A user's drill turns the auger of a mortar gun through this shaft. Positions run forward from the rear end of the gun's barrel.

- Drill: 10 and 13 mm chucks, with at least 25 mm of length to grip behind the barrel.
- Two 6000 bearings (bore 10 mm) at 4.5 to 12.5 and 24.5 to 32.5 mm, tight on the shaft. A DIN 471 circlip, 10 × 1, sits behind the rear one.
- A seal sleeve, bore 10.1 mm, is bonded on from 32.5 to 54.3 mm.
- The auger's core, 12 mm in diameter, starts at 56.3 mm with a 9 mm socket, 40 mm deep and chamfered 0.5 mm. It slides off forward for washing. One M4 cross screw at 80.5 mm holds and drives it: the thread is tapped through the shaft's spigot, and the core has 4.3 mm clearance holes.
- Loads: 10 N·m either way; 182 N of thrust from auger to sleeve.
- For bearing changes the shaft is pressed out forward, through the bearings.
- Wet mortar reaches the socket.
- 4,000 a year.

The cross hole for the screw is the weak point, so the steel is C45. In an 8.94 mm spigot with a 4 mm hole, 10 N·m gives about 115 MPa of shear, against roughly 200 MPa at yield.

It is turned from 12 mm bright bar, whose full diameter remains as a 2 mm flange between sleeve and auger. The flange takes the thrust. The journal is ground to 10.01 mm, so the inner rings can't creep. Zinc protects the rest, and the journal is masked.

The stub is 33 mm long and only 9.8 mm thick: it fits both chucks, and burrs from the jaws still pass the bearings when the shaft is pressed out.

The spigot is 32 mm long, 0.06 mm under the socket before plating, and slides by hand when greased. It stops 8 mm short of the socket's floor, which leaves room for grit. Its root has a 0.5 mm radius, and its end is chamfered to find the socket.

The part in FreeCAD (millimetres):

```python
"""Shaft."""

import FreeCAD as App
import Part
from FreeCAD import Vector

BEARING_D = 10
BEARING_W = 8
SEAL_W = 5
SHAFT_GROOVE_D = 9.6
SHAFT_GROOVE_W = 1.1
BEARING_X = 4.5
SPACER_L = 12
BEARINGS_X = (BEARING_X, BEARING_X + BEARING_W + SPACER_L)
SHOULDER_X = BEARINGS_X[1] + BEARING_W
CHAMBER_L = 5
SEAL_X = SHOULDER_X + 2.5  # clear of the sleeve's lead-in
SEALS_X = (SEAL_X, SEAL_X + SEAL_W + CHAMBER_L)
WEB_T = 2
HOUSING_L = SEALS_X[1] + SEAL_W + WEB_T
CHAMFER = 0.5
STUB_L, STUB_D = 33, 9.8  # for a 10 or 13 mm drill chuck; under the journal's size, so that jaw marks pass the bearings
JOURNAL_D, JOURNAL_X = BEARING_D + 0.01, 1  # ground to m5 and not plated, tight in the inner rings
SLINGER_T = 1.5
SLINGER_GAP = 0.8
FLANGE_X, FLANGE_T = HOUSING_L + SLINGER_GAP + SLINGER_T, 2  # the shaft's flange, between sleeve and auger
CORE_D, CORE_X = 12, FLANGE_X + FLANGE_T
CORE_BORE = 9
SPIGOT_D, SPIGOT_L, SPIGOT_R = CORE_BORE - 0.06, 32, 0.5  # a greased slip fit once it is plated
PITCH = 26
FLIGHT_X = HOUSING_L + 7  # clear of the housing's face, so that no grain wedges there in reverse
SCREW_D = 4  # M4, tapped through the spigot: drilled 3.3 mm, but drawn at the thread's full size
SCREW_X = FLIGHT_X + PITCH - 4.5  # clear of the flight and its stitches, where a nut driver reaches it through the hopper


def shaft_profile():
    """Radius and place along the barrel, from the stub's end to the spigot's."""
    stub, groove, journal, flange, spigot, end = STUB_D / 2, SHAFT_GROOVE_D / 2, JOURNAL_D / 2, CORE_D / 2, SPIGOT_D / 2, CORE_X + SPIGOT_L
    return [(stub - CHAMFER, -STUB_L), (stub, CHAMFER - STUB_L), (stub, JOURNAL_X - CHAMFER), (journal, JOURNAL_X),
            (journal, BEARING_X - SHAFT_GROOVE_W), (groove, BEARING_X - SHAFT_GROOVE_W), (groove, BEARING_X), (journal, BEARING_X),
            (journal, FLANGE_X), (flange, FLANGE_X), (flange, CORE_X), (spigot, CORE_X), (spigot, end - 2 * CHAMFER), (spigot - 2 * CHAMFER, end), (0, end)]


points = [Vector(r, 0, z) for r, z in [(0, -STUB_L), *shaft_profile(), (0, -STUB_L)]]
shaft = Part.Face(Part.makePolygon(points)).revolve(Vector(0, 0, 0), Vector(0, 0, 1), 360)

# the root of the spigot, inside the flange's rim
spigot_root = [
    edge for edge in shaft.Edges
    if isinstance(edge.Curve, Part.Circle)
    and abs(edge.Curve.Radius - SPIGOT_D / 2) < 1e-4
    and abs(edge.Curve.Center.z - CORE_X) < 1e-4
]
shaft = shaft.makeFillet(SPIGOT_R, spigot_root)

screw_hole = Part.makeCylinder(SCREW_D / 2, 2 * CORE_D, Vector(-CORE_D, 0, SCREW_X), Vector(1, 0, 0))

result = shaft.cut(screw_hole)
Part.show(result)
```
